- Holds the outer ring of a shaft bearing on the floor of its bore, so that a blower rotor cannot drift lengthwise.
- Datum: bearing axis and the ring's outer face.
- The ring is 72 mm outside and 47 mm inside. It stands 0.2 mm proud of a cast boss, which tapers from 102 mm in diameter at its foot to 100.3 mm at its top.
- Four M6 threads in the boss lie on an 86 mm circle, at 45° to the line between the shafts.
- A nut 52 mm across turns with the shaft inside the plate.
- A gear turns 8.5 mm above the ring's face; the screw heads are 4 mm high.
- Splashed oil, warm.
- Two in each blower, 1,200 a year.

A flat ring does this job, so it is laser cut from 3 mm S235 plate. No machining is needed, and tumbling takes off the burrs. It runs in oil and needs no coating.

The 64 mm bore overlaps the bearing's outer ring by 4 mm all round and leaves 6 mm to the turning nut. The outside matches the 102 mm foot of the boss, so the plate stands 0.9 mm past the boss's top all round, which does no harm.

Thickness is limited from above: 3 mm of plate and a 4 mm head leave 1.5 mm under the gear. Because the bearing stands 0.2 mm proud, the four screws pull the plate down onto the ring before it can rest on the boss. The 6.6 mm holes let the plate settle without placing the bearing.

The part in FreeCAD (millimetres):

```python
"""Clamp plate."""

import math

import FreeCAD as App
import Part
from FreeCAD import Vector

RELIEF_D = 64
CLAMP_OD, CLAMP_PCD, CLAMP_THICK = 102, 86, 3
CLAMP_SCREW = (6, 12)
CLEARANCE = {6: 6.6, 8: 9, 10: 11}

plate = Part.makeCylinder(CLAMP_OD / 2, CLAMP_THICK)
cutters = [Part.makeCylinder(RELIEF_D / 2, CLAMP_THICK + 2, Vector(0, 0, -1))]
for i in range(4):
    angle = math.radians(45 + 90 * i)
    pos = Vector(CLAMP_PCD / 2 * math.cos(angle), CLAMP_PCD / 2 * math.sin(angle), -1)
    cutters.append(Part.makeCylinder(CLEARANCE[CLAMP_SCREW[0]] / 2, CLAMP_THICK + 2, pos))

result = plate.cut(cutters)
Part.show(result)
```
